- Turns freely on the output spindle of a micro servo, as the second reduction in its train.
- Datum: z = 0 at the top of a small ball bearing on the same axis. Only its inner ring, 2.8 mm across, may be touched.
- Spindle: 1.97 mm. The output gear's underside is at z = 3.4, can rise 0.15 mm with the output's end play, and turns at another speed.
- Both neighbours in the train turn on one pin, 6.0 mm away:
  - driver: 12 teeth, module 0.2, 20°, shift +0.5, z = 0.85 to 1.95; step 4:1;
  - driven wheel: 45 teeth, module 0.2, shift -0.5, z = 2.15 to 3.15.
- The driver's own wheel, 4.5 mm in radius, turns at z = 0.15 to 0.85.
- Torque about 18 mN m at stall; 1,033 rpm at the rated speed; greased.
- The maker cuts no gears below module 0.3.
- Yearly need: 50,000.

At 6.0 mm centres and module 0.2 each mesh has 60 teeth, so this gear has a wheel of 48 and a pinion of 15. The shop cannot cut that module; one metal injection moulding in 42CrMo4, reamed and hardened, gives both without a joint.

The wheel must clear the driver's own wheel below it, so it sits 1.1 mm above the bearing on a foot. The foot has two limits. It may touch only the inner ring, and the neighbouring wheel passes 1.5 mm from this axis. At 2.8 mm across it meets both, with 0.1 mm to spare beside that wheel.

The wheel is 0.8 mm thick, with a 0.5 mm web, and sits 0.25 mm under the driven wheel. The pinion ends 0.08 mm below the output gear, which is all the end play while the output is down. When the output rises its 0.15 mm, the play grows to 0.23 mm, and the wheel can come within 0.02 mm of the driven wheel at the drawn sizes. The moulded gears and cover vary by more than that, so the two wheels may brush. Spur teeth give no thrust, so only this gear's own 0.4 g presses them together, and in grease that does not hinder its turning. The bore is 2.0 mm, 0.03 mm over the spindle, and leaves 0.35 mm of steel under the pinion's roots. Its lead-in is at the top, where the spindle enters.

CAD program (build123d, mm):

```python
"""Second gear. Here z = 0 is the underside of the wheel, 1.1 mm above the brief's datum."""

import math
from collections import namedtuple
from build123d import *

HIGH_SEAM_Z = 15.3
LEAD_IN = 0.15
Stage = namedtuple("Stage", "module pinion wheel shift face thinning")
STAGE_1 = Stage(0.15, 11, 59, 0.5, 0.7, 0.02)
STAGE_2 = Stage(0.2, 12, 48, 0.5, 0.8, 0.02)
STAGE_3 = Stage(0.2, 15, 45, 0.5, 1.0, 0.02)
PRESSURE_ANGLE, PINION_ADDENDUM = 20, 0.9  # the pinions' tips are shortened to keep a land
WHEEL_GAP = 0.25  # between wheels that pass over each other
GEAR_2_END_PLAY = 0.08  # on the spindle, whose shoulder keeps all thrust off this gear
GEAR_FOOT_D = 2.8
WEB = 0.5
WEB_RIM_D = 7.3
WEB_HUB_D = 3.8
SPIGOT_HEIGHT = 0.4
BOSS_HEIGHT = 0.15
DECK_Z = HIGH_SEAM_Z + SPIGOT_HEIGHT
GEAR_1_Z = DECK_Z + BOSS_HEIGHT
GEAR_2_Z = GEAR_1_Z + STAGE_1.face + WHEEL_GAP
GEAR_3_Z = GEAR_2_Z + STAGE_2.face + WHEEL_GAP
OUTPUT_Z = GEAR_3_Z + STAGE_3.face + WHEEL_GAP
GEAR_2_BORE = 2
UP = (0, 0, 1)


def polar(radius, angle):
    return radius * math.cos(angle), radius * math.sin(angle)


def involute_teeth(module, count, shift, thinning, addendum=1.0):
    """Outline of a spur gear, with a tooth on +x."""
    pitch_r, alpha = module * count / 2, math.radians(PRESSURE_ANGLE)
    base_r, root_r, tip_r = pitch_r * math.cos(alpha), pitch_r - (1.25 - shift) * module, pitch_r + (addendum + shift) * module
    thickness = module * (math.pi / 2 + 2 * shift * math.tan(alpha)) - thinning

    def half_angle(radius):
        roll = math.acos(min(1, base_r / radius))
        return thickness / (2 * pitch_r) + math.tan(alpha) - alpha - math.tan(roll) + roll

    radii = [root_r + (tip_r - root_r) * k / 5 for k in range(6)]
    rising, falling = ([polar(r, side * half_angle(r)) for r in radii] for side in (-1, 1))
    with BuildLine() as tooth:
        Spline(rising)
        Line(rising[-1], falling[-1])
        Spline(falling)
        Line(falling[0], polar(root_r, 2 * math.pi / count - half_angle(root_r)))
    return Face(Wire([edge.rotate(Axis.Z, 360 * k / count) for k in range(count) for edge in tooth.edges()]))


def pinion_outline(stage):
    return involute_teeth(stage.module, stage.pinion, stage.shift, stage.thinning, PINION_ADDENDUM)


def wheel_outline(stage):
    return involute_teeth(stage.module, stage.wheel, -stage.shift, stage.thinning)


def compound_gear(wheel, pinion, bore_d, pinion_top, hub_d, hub_end):
    """A dished wheel on z = 0 with its pinion above it, and a thrust hub that ends at hub_end, above the pinion or under the wheel."""
    # The trade hobs wheel and pinion and stakes them together. This shop's hobs start at module 0.3, so they are one metal injection moulding
    with BuildPart() as gear:
        extrude(wheel_outline(wheel), wheel.face, UP)
        with BuildSketch(Plane.XY.offset(wheel.face)):
            Circle(WEB_RIM_D / 2)
            Circle(WEB_HUB_D / 2, mode=Mode.SUBTRACT)
        extrude(amount=WEB - wheel.face, mode=Mode.SUBTRACT)
        extrude(Pos(0, 0, wheel.face) * pinion_outline(pinion), pinion_top - wheel.face, UP)
        with BuildSketch():
            Circle(hub_d / 2)
        extrude(amount=hub_end)
        # The pin or spindle enters at the top, where the lead-in also takes the gate off the thrust face.
        with Locations((0, 0, max(pinion_top, hub_end))):
            CounterSinkHole(bore_d / 2, bore_d / 2 + LEAD_IN, counter_sink_angle=90)
    return gear.part


pinion_top = OUTPUT_Z - GEAR_2_END_PLAY - GEAR_2_Z

result = compound_gear(STAGE_2, STAGE_3, GEAR_2_BORE, pinion_top, GEAR_FOOT_D, DECK_Z - GEAR_2_Z)
```
